- Moves the sliding half of a variable-speed pulley up and down while it spins. It stands still itself and holds the outer ring of the pulley's bearing.
- Datum: the bearing's lower face on the pulley's axis, mm.
- Bearing 6011: outer ring 90 across, 18 high; inner ring about 66 across at its face. The pulley pushes up through it with up to 1 kN (estimate).
- Lever plate: surrounds the housing with a 112 hole. Two opposite pins, 5 across, point inward at height 11; their tips stand 48 from the axis.
- The plate swings 7 degrees about a pivot 95 from the axis, so the pins also shift sideways by about 0.7.
- Belt dust, no oil.
- 2,500 a year, one per machine.

A stationary ring between bearing and lever pins is all this needs. It is turned from 6061-T6 tube, which keeps the moving mass low.

The bore is 89.96 mm, a light press on the 90 mm outer ring. A 4 mm lip above it with a 78 mm hole takes the pulley's upward push on the outer ring and clears the turning inner ring.

The outside is 104 mm, which leaves 4 mm all round in the plate's hole for the swing. Two straight slots are milled across the sides at height 11, each 5.06 mm wide. The pins can slide along them as the plate swings, but have almost no play up and down, so the speed setting doesn't wander.

The slots are 4.1 mm deep and leave 2.9 mm of wall outside the bearing. Each pin presses with 500 N over about 4 mm of length, or 125 N/mm. A round steel pin touches the flat slot only along a line, so the peak pressure is sqrt(125 x 58,000 / (3.14 x 2.5)) = 960 MPa, where 58,000 MPa is the joint modulus of steel on aluminium. Under such a line 6061-T6 starts to yield at about 500 MPa, so the pins will dent the slots' lower faces. The dent starts at a few thousandths of a millimetre, and the pulley's push keeps the pins seated in it, so the speed setting still holds. Sliding in belt dust will deepen it: check the slots for wear whenever the belt is changed.

The part in CadQuery (millimetres):

```python
"""Shift housing. The bearing's lower face, the brief's datum, lies at z = 392."""

import cadquery as cq

BOTH = (-1, 1)
BEARING = {6011: (55, 90, 18)}
PRESS = 0.04
SHIFT_BEARING = 392
ROCKER_Z = 403
TRUNNION_Y = 48

_, bearing_od, bearing_width = BEARING[6011]

housing = (
    cq.Workplane("XY", origin=(0, 0, SHIFT_BEARING))
    .circle(104 / 2)
    .extrude(bearing_width + 4)
    .edges("%CIRCLE")
    .chamfer(0.5)
    .faces(">Z")
    .workplane()
    .hole(78)
)

seat = (
    cq.Workplane("XY", origin=(0, 0, SHIFT_BEARING))
    .circle((bearing_od - PRESS) / 2)
    .extrude(bearing_width)
)
housing = housing.cut(seat)

inner, outer = TRUNNION_Y - 0.1, 54
for s in BOTH:
    slot = cq.Workplane("XY", origin=(0, s * (inner + outer) / 2, ROCKER_Z)).box(
        2 * 30, outer - inner, 2 * 2.53
    )
    housing = housing.cut(slot)

result = housing
```
